Design the support that holds a robot's 70 mm dress hose beside its lower arm, clear of a cable cover.

Datum: the middle between two M8 threads on a flat pad at the arm's front. "Out" runs along the pad, away from the arm's side; "back" runs square to the pad, into the arm.
- The threads lie at 18 mm out and 18 mm in. The pad reaches 34 mm out and is 84 mm tall.
- The hose clamp's foot faces out, its middle 140 mm out and 91 mm back.
- Its two M6 screws lie 41 mm back and 29 mm up, and 141 mm back and 29 mm down. Their nuts are 5.2 mm high.
- The cable cover's face lies 129 mm out, behind the clamp.
- A snagged hose pulls with 200 N in any direction, 55 mm beyond the clamp's foot.
- Weld spatter; 1,000 a year.

Two faces at right angles have to be joined, so one bend in a laser-cut strip does it. The strip is 84 mm wide, which matches the pad and leaves 13 mm from the middle of each clamp hole to the edge.

The thickness has limits on both sides. Between clamp foot and cable cover there are 11 mm. A 4 mm sheet and a 5.2 mm nut leave 1.8 mm for the screw's end, while 6 mm sheet would press the nut into the cover.

A 4 mm sheet is too limber, though. When 200 N pull the hose back and inward, the 104 mm of its first leg beyond the pad turn by 0.032 rad. That alone moves the rear clamp screw, 143 mm behind, by 4.5 mm, where at most 1.8 mm are free, so the screw strikes the cable cover. The sheet is therefore 6 mm thick, with M6 threads in place of clamp holes and nuts. M6 × 16 screws end flush behind the clamp's 10 mm foot, and 5 mm are free. The first leg then turns by 0.032 × (4 / 6)³ = 0.0095 rad, which moves the rear screw by 1.4 mm. The second leg's own bend adds 0.5 mm, so 3 mm remain.

The hose lies 177 mm beyond the outer screw and 94 mm behind the sheet, so the worst 200 N pull, aslant, has a lever of 200 mm. Across that hole the section is 75 × 6² / 6 = 450 mm³, so the stress is 89 MPa. S355 bears that with a factor of 4.

The legs measure 174 and 166 mm outside, with a 6 mm inside radius. Holes are 9 mm for the M8 screws, and 5 mm, tapped M6, for the clamp's. Paint protects the sheet, and plugs keep it out of the threads.

The model, in FreeCAD, shows the M6 threads as their 5 mm core holes:

```python
"""Arm hose bracket, drawn in the lower arm's frame: the brief's datum lies at (-178, -238, 615), out is -Y, back is +X and up is +Z."""

import math
import FreeCAD as App
import Part
from FreeCAD import Vector

X, Y, Z = Vector(1, 0, 0), Vector(0, 1, 0), Vector(0, 0, 1)


def sin(degrees):
    return math.sin(math.radians(degrees))


def cos(degrees):
    return math.cos(math.radians(degrees))


def pair(middle, way, half):
    return [Vector(middle) + Vector(way).normalize() * (half * side) for side in (-1, 1)]


CLEARANCE = {3: 3.4, 4: 4.5, 5: 5.5, 6: 6.6, 8: 9, 10: 11, 12: 13.5, 16: 17.5, 20: 24}
HOSE_CLAMP_SCREW = 58
HOSE_PAD_X, HOSE_ARM_Z = -178, 615
ARM_HOSE_SCREWS = pair((HOSE_PAD_X, -238, HOSE_ARM_Z), Y, 18)
HOSE_ARM = (Vector(-87, -378, HOSE_ARM_Z), -Y, Vector(sin(30), 0, cos(30)))


def hose_screws(clamp):
    foot, out, along = clamp
    return pair(foot, out.cross(along), HOSE_CLAMP_SCREW)


def bores(points, size):
    return [(p, CLEARANCE[size]) for p in points]


path = [Vector(HOSE_PAD_X - 3, -204, HOSE_ARM_Z - 42), Vector(HOSE_PAD_X - 3, -375, HOSE_ARM_Z - 42), Vector(-18, -375, HOSE_ARM_Z - 42)]
width, t = 84, 6
start, corner, end = path

# The bend has an inside radius of t and an outside radius of 2 * t
bend = corner + (X + Y) * (1.5 * t)
diagonal = Vector(-cos(45), -sin(45), 0)
inner = [start + X * (t / 2), bend - X * t, bend - Y * t, end + Y * (t / 2)]
outer = [start - X * (t / 2), bend - X * (2 * t), bend - Y * (2 * t), end - Y * (t / 2)]
outline = Part.Wire([
    Part.LineSegment(inner[0], inner[1]).toShape(),
    Part.Arc(inner[1], bend + diagonal * t, inner[2]).toShape(),
    Part.LineSegment(inner[2], inner[3]).toShape(),
    Part.LineSegment(inner[3], outer[3]).toShape(),
    Part.LineSegment(outer[3], outer[2]).toShape(),
    Part.Arc(outer[2], bend + diagonal * (2 * t), outer[1]).toShape(),
    Part.LineSegment(outer[1], outer[0]).toShape(),
    Part.LineSegment(outer[0], inner[0]).toShape(),
])
sheet = Part.Face(outline).extrude(Z * width)

# The clamp's M6 threads are drawn as their 5 mm core holes
for holes, across in (
    (bores(ARM_HOSE_SCREWS, 8), X),
    ([(p, 5) for p in hose_screws(HOSE_ARM)], Y),
):
    for place, d in holes:
        sheet = sheet.cut(Part.makeCylinder(d / 2, 3 * t, place - across * (1.5 * t), across))

result = sheet
Part.show(result)
```
